Please design the handle by which one person carries half of a 50 kg washing robot. Count on 250 N upward, and double that for a jerk. It stands on the robot's side wall, on two washers 17 mm across. The wall's two holes are 124 mm apart and level; M6 screws come through them from inside and stand 10 mm out of the washers.

Take the washers' outer face and the line through the holes as datum. The body's edge is flush with that face and reaches 29 mm above the line. A rubber track begins 29 mm out, and its top is 18 mm below the line. Gloved fingers must get round the grip without touching either. It lives outdoors in spray. We need 400 a year.

A flat U straight out from the wall would leave only 13 mm between a 10 mm rod and the track. So the legs leave the wall square, then turn up by 70°. The grip's centre ends 40 mm out and 33 mm up, with 46 mm of air above the track and 35 mm to the body's edge.

I bend it from 10 mm stainless 304 rod, which needs no welds, and powder-coat it. All bends have the same 15 mm radius, so one tool makes them. Each end is tapped M6, 12 mm deep, for the 10 mm of screw.

At 500 N each leg bends at the wall with 250 N × 40 mm = 10 N m. Around the 6 mm thread the section modulus is 85 mm³, so the stress is about 117 MPa. That is well below the yield of 304, about 205 MPa.

The model, in CadQuery:

```python
"""Side handle."""

import math
import cadquery as cq

SIDE_HANDLE_ROD = (10, 15, 6, 12)
SIDE_HANDLE_SPAN = 124
SIDE_HANDLE_FOOT = 17
SIDE_HANDLE_RISE = 70
SIDE_HANDLE_LEG = 10
PITCH = {3: 0.5, 4: 0.7, 5: 0.8, 6: 1, 8: 1.25}
SIGNS = (-1, 1)


def tapped(d, depth):
    """The room of a blind tapped hole from x = 0 along +x: thread, three pitches of core hole, and the drill's point."""
    core, floor = round(d - PITCH[d], 1), depth + 3 * PITCH[d]
    return (
        cq.Workplane("XY")
        .polyline([(0, 0), (0, d / 2), (depth, d / 2), (depth, core / 2), (floor, core / 2), (floor + 0.3 * core, 0)])
        .close()
        .revolve(360, (0, 0), (1, 0))
    )


def make_handle(corners, rod, bend, thread, depth):
    path = cq.Wire.makePolygon([cq.Vector(*c) for c in corners]).fillet(bend)
    handle = cq.Workplane("YZ", origin=corners[0]).circle(rod / 2).sweep(path)
    for end in (corners[0], corners[-1]):
        handle = handle.cut(tapped(thread, depth).translate(end))
    return handle


def side_handle_corners():
    """It leaves the wall along x and is cranked up, clear of the track."""
    rise, bend = math.radians(SIDE_HANDLE_RISE), SIDE_HANDLE_ROD[1]
    knee = SIDE_HANDLE_FOOT + bend * math.tan(rise / 2)
    leg = bend * math.tan(rise / 2) + SIDE_HANDLE_LEG + bend
    half = [(0, 0), (knee, 0), (knee + leg * math.cos(rise), leg * math.sin(rise))]
    return [(x, s * SIDE_HANDLE_SPAN / 2, z) for s in SIGNS for x, z in half[::-s]]


result = make_handle(side_handle_corners(), *SIDE_HANDLE_ROD)
```
